- Carries the stator and rotor bearings of a drone's outrunner motor on the arm's platform.
- Datum: platform face on the motor axis, z up.
- Platform: y ±22, running along x; 36 mm pilot recess, 2.5 mm deep; four M5 threads, 9 mm deep, at (±25, ±16).
- Stator: 76 mm bore, from z 11 to 29. Its windings reach down to z 6.5.
- Two 6002 bearings (15 × 32 × 9 mm) at z 6 to 15 and 23 to 32, with a loose spacer between them.
- The rotor's flange turns at z 36.5. A washer 18 mm across and its screw hang below the lower bearing.
- Three motor leads come in along −x and need 24 mm of width.
- Loads: 255 N upward, 13 N m of torque.
- Cooling air must pass through to the windings. Rain is likely.
- Room: 55 mm radius below the windings.
- Yearly need: 240.

The air gap depends on stator and bearings sharing one axis, so the stator's seat and the bearings' bore are turned in one chucking from 6061. Milling then adds the well, vents and lead notch.

The bearings go in from above onto a lip with a 28 mm opening, which lets the washer and screw through. A circlip in a 33.7 mm groove closes the stack. Thrust pulls the bearings up against it: 255 N on about 85 mm² of groove is 3 MPa.

The stator sits on a shoulder at z 11 and is bonded to a 75.94 mm seat. The torque puts 13 / 0.038 = 342 N on some 4,300 mm² of glue, or 0.08 MPa.

Between the bearing tube and the stator's ring the metal is taken out to a 5 mm floor. That saves weight and gives the four M5 heads a place. Eight 9 mm holes in the floor and seventeen 6 mm holes in the flange let air up into the motor, except where the platform covers them.

The part in CadQuery (millimetres):

```python
"""Motor base. Heights are from the arm's axis, so the platform face, the brief's datum, lies at z 35."""

import math
import cadquery as cq

CLEAR = {2.5: 2.9, 3: 3.4, 4: 4.5, 5: 5.5, 6: 6.6}  # clearance holes


def corners(x, y):
    return [(x, y), (-x, y), (-x, -y), (x, -y)]


def polar(r, angle):
    return r * math.cos(math.radians(angle)), r * math.sin(math.radians(angle))


PLATFORM_Z = (27.6, 35)
MOTOR_SCREWS = corners(25, 16)
MOTOR_PILOT = 36
STATOR_Z = (46, 64)
STATOR_BORE = 76
BASE_R, BASE_FLANGE, BASE_FLOOR, BASE_WELL, BASE_TOP = 50, 39, 40, (20, 35), 70.5
BASE_VENTS = [polar(45.3, 18 * k) for k in range(-8, 9)]
BASE_WINDOWS = [polar(27.5, a) for a in (0, 65, 90, 115, 180, 245, 270, 295)]
VENT_D, WINDOW_D, LEAD_NOTCH = 6, 9, 24
BEARING, BEARING_Z = (15, 32, 9), (41, 58)  # 6002
BEARING_TOP = BEARING_Z[1] + BEARING[2]
CIRCLIP_D = 33.7
CIRCLIP_GROOVE = 1.3


def level(z):
    return cq.Workplane("XY", origin=(0, 0, z))


BASE_FOOT = PLATFORM_Z[1] - 2
BASE_OUTSIDE = [(BASE_WELL[0] - 0.5, BASE_TOP), (BASE_WELL[0], BASE_TOP - 0.5), (BASE_WELL[0], STATOR_Z[1]), (STATOR_BORE / 2 - 0.6, STATOR_Z[1]), (STATOR_BORE / 2 - 0.03, STATOR_Z[1] - 0.6),
                (STATOR_BORE / 2 - 0.03, STATOR_Z[0]), (40.5, STATOR_Z[0]), (40.5, BASE_FLANGE), (BASE_R, BASE_FLANGE), (BASE_R, PLATFORM_Z[1])]
BASE_UNDERSIDE = [(MOTOR_PILOT / 2, PLATFORM_Z[1]), (MOTOR_PILOT / 2, BASE_FOOT + 0.5), (MOTOR_PILOT / 2 - 0.5, BASE_FOOT)]
BASE_INSIDE = [(14, BASE_FOOT), (14, BEARING_Z[0]), (BEARING[1] / 2, BEARING_Z[0]), (BEARING[1] / 2, BASE_TOP - 0.5), (BEARING[1] / 2 + 0.5, BASE_TOP)]

notch = (
    cq.Workplane("XY", origin=(-BASE_R - 1, 0, BASE_FOOT))
    .box(20, LEAD_NOTCH, BASE_FLANGE - BASE_FOOT, centered=(True, True, False))
    .edges("|Z").fillet(4.2)
)

base = (
    cq.Workplane("XZ")
    .polyline(BASE_OUTSIDE + BASE_UNDERSIDE + BASE_INSIDE).close()
    .revolve(360, (0, 0), (0, 1))
    .cut(level(BEARING_TOP).circle(CIRCLIP_D / 2).extrude(CIRCLIP_GROOVE))
    .cut(level(BASE_FLOOR).circle(BASE_WELL[1]).circle(BASE_WELL[0]).extrude(BASE_TOP - BASE_FLOOR))
    .cut(level(BASE_FOOT).pushPoints(MOTOR_SCREWS).circle(CLEAR[5] / 2).extrude(BASE_FLOOR - BASE_FOOT))
    .cut(level(PLATFORM_Z[1]).pushPoints(BASE_WINDOWS).circle(WINDOW_D / 2).extrude(BASE_FLOOR - PLATFORM_Z[1]))
    .cut(level(BASE_FOOT).pushPoints(BASE_VENTS).circle(VENT_D / 2).extrude(BASE_FLANGE - BASE_FOOT))
    .cut(notch)
)

result = base
```
